Yearly need: 3,000, at three to a tray and fifteen to a chest. The part is the left-to-right divider of a velvet-lined coin tray, and it separates rows of cells 47.5 mm wide on a 54.5 mm pitch.

It lies on the tray's soft pad; take heights from there, and lengths from the tray's middle. Five dividers cross it at right angles at 0, ±54.5 and ±109 mm. They are 7 mm wide when covered and are glued to the base of the tray. Where they cross, their undersides come down to 5.5 mm. They stand 12 mm high, and this one should read as the lower of the two.

The rims' inner faces are 160 mm from the middle. A 0.25 mm lifting ribbon comes up at either end and folds in over the middle divider, 12 mm up. Coins are up to 8 mm thick. A 0.5 mm velvet wrap goes on the strip.

Since the crossing dividers are the ones glued down, this strip is notched from above and held under them. Five notches 7.1 mm wide go down to 5.5 mm, and the crossing dividers close on them.

The core is 10.5 mm high, so it stands 11 mm covered: 1 mm below the crossing dividers and 3 mm above the thickest coin. The folded ribbon also passes over it. Its width is 6 mm, which the velvet brings to the 7 mm that the pitch leaves, and the top is fully rounded so that the wrap lies smooth.

The weakest place is the 6 x 5.5 mm of spruce under a notch. It only has to survive handling, because the pad supports it once it is in the tray.

The length is 319.5 mm, leaving 0.25 mm for a ribbon at each end. The strip is moulded, sawn and then notched on the router.

The part in OpenSCAD (millimetres):

```openscad
// Cross rib.

$fn = 96;

COLUMNS = 6;
CELL = 47.5;
CORE = 6;
VELVET = 0.5;
CROSS_H = 11;
LAP_Z = 5.5;
LAP_W = 7.1;
RIBBON = 0.25;
STRIP = CORE + 2 * VELVET;
PITCH = CELL + STRIP;
FIELD_L = COLUMNS * PITCH - STRIP;
GRID_L = FIELD_L - 2 * RIBBON;
RIBS_AT = [for (i = [1 : COLUMNS - 1]) (i - COLUMNS / 2) * PITCH];

// A round-topped strip, `height` high when covered: its wooden core.
module strip(length, height) {
    shoulder = height - STRIP / 2;
    rotate([90, 0, 90])
        linear_extrude(length, center = true)
            hull() {
                translate([-CORE / 2, 0])
                    square([CORE, shoulder]);
                translate([0, shoulder])
                    circle(d = CORE);
            }
}

length = GRID_L;
height = CROSS_H;
laps = RIBS_AT;
lap_z = LAP_Z;

module notches() {
    for (x = laps)
        translate([x - LAP_W / 2, -STRIP, lap_z])
            cube([LAP_W, 2 * STRIP, height]);
}

difference() {
    strip(length, height);
    notches();
}
```
